Ball joints connect the steering and suspension of a light vehicle. Their studs have a taper, but the plates they are fastened to are thinner than the taper is long. This part gives the stud its full seat.

Measured along the stud from the ball's centre:
- Stud taper 1:8, 14 mm in diameter at 23 mm, narrowing away from the ball.
- Plate from 23 to 30.94 mm, weldable steel, with a reamed hole of 18 mm. Nothing may stand out of it toward the ball.
- An M12 lock nut, 18 mm across flats, bears on the part at 36 mm.
- Load at the ball's centre: 4 kN along the stud, pulling toward the ball, and 3 kN across it.
- Wet and salty; must never work loose.
- Yearly need: 1,400.

The seat must be 13 mm long in a plate of 7.94 mm, so it is a flanged bush turned from S355 bar, which welds well.

Its body is 18.04 mm in diameter, 0.04 mm tight in the reamed hole. That matters because the wall is only 2 mm at the taper's wide end: the plate has to back it when the nut draws the stud in. The bore narrows from 14 to 12.4 mm.

The flange, 22.2 mm in diameter and 5.1 mm thick, makes up the missing length on the nut's side. A pull toward the ball presses it on to the plate: 4 kN on about 133 mm² is 30 MPa. Its rim is welded to the plate, so the seat can't turn or creep. The press fit closes the bore by about 0.03 mm, but only inside the plate, and the weld's heat warps the flange. So the taper must be turned 0.2 mm narrower than drawn, and trued with a 1:8 reamer after welding, from the ball's side, until it is 14 mm wide at the plate's face; otherwise the stud bears on only part of its seat and can rock. A 0.5 mm chamfer starts the press fit.

CAD program (FreeCAD, mm):

```python
"""Taper seat. About the ball's centre, with the stud pointing to -z; it is pressed into a plate from the nut's side, so that the plate backs its thin wall, and its flange is welded."""

import FreeCAD as App
import Part
from FreeCAD import Vector

BALL_SEAT = 23
PLATE_THICK = 7.94
TAPER_D, TAPER_L, TAPER, SEAT_D, SEAT_FLANGE = 14, 13, 1 / 8, 18, 22.225  # the ball studs have the 1:8 taper of ISO 7803
SEAT_GRIP = 0.04  # of a taper seat in its reamed hole


def turned(corners):
    """Revolves a half section, corners (r, z), about z."""
    points = [Vector(r, 0, z) for r, z in corners]
    face = Part.Face(Part.makePolygon(points + points[:1]))
    return face.revolve(Vector(0, 0, 0), Vector(0, 0, 1), 360)


STUD_NUT = BALL_SEAT + TAPER_L


def on_taper(depth):
    """The corner of a stud's taper so far into its seat."""
    return (TAPER_D - TAPER * depth) / 2, -BALL_SEAT - depth


r, flange, under = (SEAT_D + SEAT_GRIP) / 2, SEAT_FLANGE / 2, -BALL_SEAT - PLATE_THICK

result = turned([on_taper(TAPER_L), (flange - 0.5, -STUD_NUT), (flange, 0.5 - STUD_NUT), (flange, under), (r, under), (r, -BALL_SEAT - 0.5), (r - 0.5, -BALL_SEAT), on_taper(0)])
Part.show(result)
```
